- Carries a sensor magnet on a motor's shaft and holds its poles in line with the rotor's.
- Datum: the rear face of the rotor's end disc; heights run rearward.
- Shaft: knurled, 9 mm across up to 4 mm, then tapering to 8 mm at 5.
- The disc is 1.5 mm thick with 2.2 mm holes; the core behind it has 2 mm holes in line, at radius 7.4 mm, 0 and 180°.
- Magnet: a ring 20 × 14 × 3.5 mm, glued on. In its bore, at 0 and 180°, are notches 1.6 mm wide, to radius 7.8.
- Sensors look at its rim from 2.2 to 5.2 mm.
- A circuit board begins at 6.5 mm.
- Up to 4,700 rpm; next to no torque. 20,000 a year.

The angle has to come from shape, since a press fit alone can land anywhere. One moulding in PA6-GF30 holds both the pegs for the core and the keys for the magnet.

- Two pegs, 1.9 mm across and 6 long, pass the disc and enter the core by 4.5 mm. They are about 0.5 mm inside the core before the bore meets the knurl, so the angle is set before the press fit bites.
- Pegs and keys each allow about 0.4° of play.
- The bore is 8.95 mm, 0.05 under the knurl, with a lead-in.
- A flange 18 mm across and 1.7 thick lifts the magnet to 1.7 to 5.2 mm, level with the sensors. It stays 1 mm inside the magnet's rim.
- The hub is 13.9 mm across, which leaves 0.05 mm a side for glue.

The model, in build123d:

```python
"""Ring carrier. Its pegs pass the rear disc into the core, and its keys clock the ring."""

from build123d import *

LEAD_IN = 0.3
SEAT_D = 9
CARRIER_GRIP = 0.05
INDEX_ANGLES, INDEX_R = (0, 180), 7.4  # under the north poles: holes in core and discs, pegs and keys on the carrier, notches in the ring
INDEX_D = 1.9
INDEX_L = 6
KEY_W = 1.5
KEY_R = 7.7
GLUE = 0.05
RING_BORE = 14
RING_L = 3.5
CARRIER_D, CARRIER_T = 18, 1.7
DOWN = (Align.CENTER, Align.CENTER, Align.MAX)


def around(radius, angles, z=0):
    """Places on a circle, each with its x pointing outward."""
    return [Rot(0, 0, a) * Pos(radius, 0, z) for a in angles]


def profile(points):
    """An outline through these corners; a third number rounds that corner."""
    with BuildSketch() as sketch:
        Polygon(*[p[:2] for p in points], align=None)
        for x, y, radius in (p for p in points if len(p) == 3):
            fillet(sketch.vertices().sort_by_distance((x, y, 0))[0], radius)
    return sketch.sketch


def section(points):
    """A half section through (radius, z) corners, to revolve about z."""
    return Plane.XZ * profile(points)


INDEX_PLACES = around(INDEX_R, INDEX_ANGLES)
CARRIER_BORE = SEAT_D - CARRIER_GRIP

bore, hub, top = CARRIER_BORE / 2, RING_BORE / 2 - GLUE, CARRIER_T + RING_L
with BuildPart() as carrier:
    revolve(section([
        (bore + LEAD_IN, 0), (CARRIER_D / 2, 0), (CARRIER_D / 2, CARRIER_T), (hub, CARRIER_T), (hub, top - LEAD_IN), (hub - LEAD_IN, top),
        (bore, top), (bore, LEAD_IN)]), Axis.Z)
    with Locations(*around(KEY_R, INDEX_ANGLES, CARRIER_T)):
        Box(KEY_W, KEY_W, RING_L - 2 * LEAD_IN, align=(Align.MAX, Align.CENTER, Align.MIN))
    with Locations(*INDEX_PLACES):
        Cylinder(INDEX_D / 2, INDEX_L, align=DOWN)
    chamfer(carrier.edges().group_by(Axis.Z)[0], LEAD_IN)

result = carrier.part
```
